Dust must stay out of the bearing at the drive end of a linear module, where the shaft comes out. The piece asked for closes that opening around the turning shaft.

From the end block's outer face inward:
- A 37 mm recess is 4.5 mm deep. Its floor is a ledge from 35 mm outward.
- A motor adapter's spigot fills the first 2 mm of the recess.
- The shaft is 10 mm across. It steps up to 12 mm at a depth of 4.5 mm, and that step turns too.
- A locknut and a ring lie from 5.1 mm inward.
- A 3 mm wide key stands 1.2 mm out of the shaft. Its inner end lies at a depth of 1 mm. It stays in place when the cover is drawn off.

The cover carries no load. A fitter must be able to remove it from the front, with the shaft in place, and refit it without new parts. Yearly need: 600.

With no load to carry, an O-ring can do both the sealing and the holding. The disc is 36.9 mm across and 2.5 mm thick, which leaves the adapter its 2 mm. A groove with a 35.5 mm floor takes a 1 mm O-ring that stands 0.25 mm proud of the recess all round and grips it.

A flat disc would touch the shaft's step at 4.5 mm. I therefore turn the back out by 1 mm over 31 mm, which leaves a 1.5 mm web with 1 mm of air behind it.

The shaft hole is 10.5 mm, so nothing rubs. The key reaches 6.2 mm from the axis, and a notch 4 mm wide and 7 mm out lets it pass. A 2.5 mm hole takes a wire hook to draw the cover. Notch, hook hole and gap stay open, so this stops only coarse dirt; against fine dust it relies on the motor adapter in front. It is turned from 6061 bar, and the notch is broached.

The part in build123d (millimetres):

```python
"""Shaft cover."""

from build123d import *

LEAD_IN = 0.4
RECESS_D = 37
COVER_D, COVER_L, COVER_WEB, COVER_INSIDE, COVER_HOLE = RECESS_D - 0.1, 2.5, 1.5, 31, 10.5
COVER_RING, COVER_LAND, COVER_GROOVE_W = (35.5, 1), 0.5, 1.3  # an O-ring grips in the recess
HOOK_D, HOOK_R = 2.5, 12  # a hook draws the shaft cover
KEY_NOTCH_W, KEY_NOTCH_R = 4, 7  # lets it pass the shaft key
LOW = (Align.CENTER, Align.CENTER, Align.MIN)
HIGH = (Align.CENTER, Align.CENTER, Align.MAX)


def hole(d, depth, lead_in=0):
    Cylinder(d / 2, depth, align=HIGH, mode=Mode.SUBTRACT)
    if lead_in:
        Cone(d / 2, d / 2 + lead_in, lead_in, align=HIGH, mode=Mode.SUBTRACT)


def cover_disc():
    """The disc with its O-ring groove. Its outer face, at z = 0, lies 2 mm inside the end block's outer face; z points inward."""
    with BuildPart() as disc:
        Cylinder(COVER_D / 2, COVER_L, align=LOW)
        chamfer(disc.edges().group_by(Axis.Z)[-1], LEAD_IN)
        with BuildSketch(Plane.XY.offset(COVER_LAND)):
            Circle(RECESS_D / 2)
            Circle(COVER_RING[0] / 2, mode=Mode.SUBTRACT)
        extrude(amount=COVER_GROOVE_W, mode=Mode.SUBTRACT)
    return disc.part


with BuildPart() as cover:
    add(cover_disc())
    with Locations((0, 0, COVER_L)):
        hole(COVER_INSIDE, COVER_L - COVER_WEB)
    Hole(COVER_HOLE / 2)
    with Locations((HOOK_R, 0)):
        Hole(HOOK_D / 2)
    Box(KEY_NOTCH_R, KEY_NOTCH_W, COVER_L, align=(Align.MIN, Align.CENTER, Align.MIN), mode=Mode.SUBTRACT)

result = cover.part
```
